- Job: carries two of the four swing links on which a vacuum valve's gate hangs from its carriage.
- Datum: the carriage's middle plane, with the pin square across it.
- Carriage: two stainless cheeks, 20.2 to 26.0 mm either side, with 4.00 mm holes.
- Links: stainless, 17 to 20 mm either side, with 4.00 mm eyes. They swing through about 39° and back, for 50,000 cycles.
- A spring's hook may pull at the middle with up to 30 N.
- Load: 1,300 N on the shut gate, shared by four links, so 325 N at each.
- Room: rollers begin 28.5 mm either side. Outside the cheeks, the case wall is 3.8 mm above the axis. The gate's ribs rise to 2.18 mm below it.
- Assembly: goes in from one side before the rollers are fitted, through cheeks, links and hook already in place, and must come out for service once the rollers are off.
- 1e-10 mbar, 200 °C bakeout, dry.
- 1,000 a year.

The pin must pass through two cheeks, two links and a spring hook from one side, and come out again for service. It is a straight 3.95 mm shank with a clip groove near each end, and it slips through every 4.00 mm hole.

The grooves' inner edges are 52.2 mm apart over cheeks that measure 52.0 mm, so the pin floats by little. Each groove is 3.2 mm in diameter and 0.7 mm wide, for a standard 0.6 mm clip 7 mm across, which fits under the case wall. With 1 mm of shank beyond each groove the pin is 55.6 mm long and ends 0.7 mm short of the rollers.

Each link pushes 1.7 mm inside its cheek: 325 x 1.7/6.05 = 91 MPa, which 304 bears. A 5 mm pin would strike the gate's ribs.

It is turned from cold-drawn 304 bar, and the long shank is ground. Silver 3 µm thick keeps it from galling in the stainless eyes, where no grease is allowed.

The model, in FreeCAD:

```python
"""Swing pin."""

import FreeCAD as App
import Part
from FreeCAD import Vector

BREAK = 0.3
PLAY = 0.05
PIN = 4
LINK_PIN = 5
SIDE_GAP = 0.2
E_CLIPS = {PIN: (3.2, 7, 0.6), LINK_PIN: (4, 9, 0.7)}  # DIN 6799: groove, outside, thickness
HEAD_T = 1
STEP_Y = 26
SWING_GRIP = 2 * STEP_Y + SIDE_GAP


def section(*steps):
    """A turned half section from (diameter, height)."""
    return [(d / 2, z) for d, z in steps]


def clip_groove(d, z):
    """Diameter, start and end of the clip's groove, on a pin of d."""
    return E_CLIPS[d][0], z, z + E_CLIPS[d][2] + 2 * PLAY


def clipped_end(d, z):
    """The end of a pin that runs in eyes of d."""
    groove, low, high = clip_groove(d, z)
    top = high + HEAD_T
    return section(
        (d - PLAY, low),
        (groove, low),
        (groove, high),
        (d - PLAY, high),
        (d - PLAY, top - BREAK),
        (d - PLAY - 2 * BREAK, top),
        (0, top),
    )


def both_ends(half):
    return [(r, -z) for r, z in half[::-1]] + half


SWING_PIN_SECTION = both_ends(clipped_end(PIN, SWING_GRIP / 2))

points = [Vector(r, 0, z) for r, z in SWING_PIN_SECTION]
half_section = Part.Face(Part.makePolygon(points + points[:1]))

result = half_section.revolve(Vector(0, 0, 0), Vector(0, 0, 1), 360)
Part.show(result)
```
